Design the front bumper of an 80 kg class underwater vehicle. It runs ahead of the camera, when that looks forward, and takes the knock when the vehicle meets a wall or is set down nose first.

Coordinates: x from the centreline, y aft from the vehicle's middle, z up from the skids. The bumper bolts under a floor plate whose underside is at z 25 and whose front edge is at y −300. M6 bolts come down at x ±269, y −190 and −255. Their threads are in two round plugs, 14.7 mm in diameter and 110 mm long, which go into the bumper's ends at y −170 and are welded there. The side frames' inner faces are at x ±280. The frame's foremost point is y −420; the bumper must stand ahead of it.

Load: half the vehicle's weight, 380 N, at the middle of the front. Sea water, scraping on concrete. 20 a year.

One bent tube does the whole job: two legs under the floor and a bar across the front. I take 316, 18 × 1.5 mm, which stands sea water and scratches without a coating to lose.

With the legs at ±269 the tube's outside is at 278, 2 mm inside the frames. The front bar's centre is at y −430, so its face stands at −439, 19 mm ahead of the frame. From y −312 the legs rise at 6°, which lifts the bar by about 12 mm, to 19 mm clear of the ground.

At 380 N the front bar, taken as simply supported over 538 mm, sees 51,100 / 296 = 173 MPa. The legs, 130 mm ahead of the floor's edge, see 83 MPa. 316 yields at 205.

All four bends have a 36 mm radius, so one bending die serves. The 6.6 mm bolt holes go through the upper wall only.

Sea water seeps in past the bolts and plugs. A closed tube would keep up to 0.14 litres of it, which couldn't be rinsed out and could pit the steel. So four 5 mm holes, each through one wall, let it drain: one in the underside of each leg at y −290, 10 mm ahead of the plug, and two in the top of the front bar at x ±215, where it bends little. Fresh water hosed in at the top runs out under the legs.

A hole leaves the tube a section modulus of about 220 mm³ out of 296. At 380 N the legs then see at most 24,700 / 220 = 112 MPa at their holes, and the bar 10,260 / 220 = 47 MPa, still well under yield.

The part in CadQuery (millimetres):

```python
"""Bumper."""

import math
import cadquery as cq

SIDES = (1, -1)
CLEAR = {3: 3.4, 4: 4.5, 5: 5.5, 6: 6.6, 8: 9}
FLOOR_Z = 25
BUMPER_D, BUMPER_WALL, BUMPER_R, BUMPER_X = 18, 1.5, 36, 269
BUMPER_END_Y, BUMPER_KICK_Y, BUMPER_BOW, BUMPER_KICK = -170, -312, -430, 6
BUMPER_Z, BUMPER_BOLTS_Y = FLOOR_Z - BUMPER_D / 2, (-190, -255)
DRAIN_D, DRAIN_Y, VENT_X = 5, -290, 215  # drains under the legs, just ahead of the plugs, and vents in the top of the front bar

BUMPER_BOLTS_XY = [(s * BUMPER_X, y) for s in SIDES for y in BUMPER_BOLTS_Y]


def mirrored(*corners):
    """The corners of one half, followed by those of the other."""
    return [*corners, *((-c[0], *c[1:]) for c in reversed(corners))]


def drill(spots, z, d, depth):
    """Cutters for holes at spots, from height z. A negative depth goes down."""
    return cq.Workplane("XY", origin=(0, 0, z)).pushPoints(spots).circle(d / 2).extrude(depth)


def bumper_corners():
    rise = (BUMPER_KICK_Y - BUMPER_BOW) * math.tan(math.radians(BUMPER_KICK))
    return mirrored((BUMPER_X, BUMPER_END_Y, BUMPER_Z), (BUMPER_X, BUMPER_KICK_Y, BUMPER_Z), (BUMPER_X, BUMPER_BOW, BUMPER_Z + rise))


corners = bumper_corners()
path = cq.Wire.makePolygon([cq.Vector(*c) for c in corners]).fillet(BUMPER_R)

bolts = drill(BUMPER_BOLTS_XY, FLOOR_Z, CLEAR[6], -3 * BUMPER_WALL)
drains = drill([(s * BUMPER_X, DRAIN_Y) for s in SIDES], BUMPER_Z - BUMPER_D / 2, DRAIN_D, 3 * BUMPER_WALL)
vents = drill([(s * VENT_X, BUMPER_BOW) for s in SIDES], corners[2][2] + BUMPER_D / 2, DRAIN_D, -3 * BUMPER_WALL)

bumper = (
    cq.Workplane("XZ", origin=corners[0])
    .circle(BUMPER_D / 2)
    .circle(BUMPER_D / 2 - BUMPER_WALL)
    .sweep(path)
    .cut(bolts)
    .cut(drains)
    .cut(vents)
)

result = bumper
```
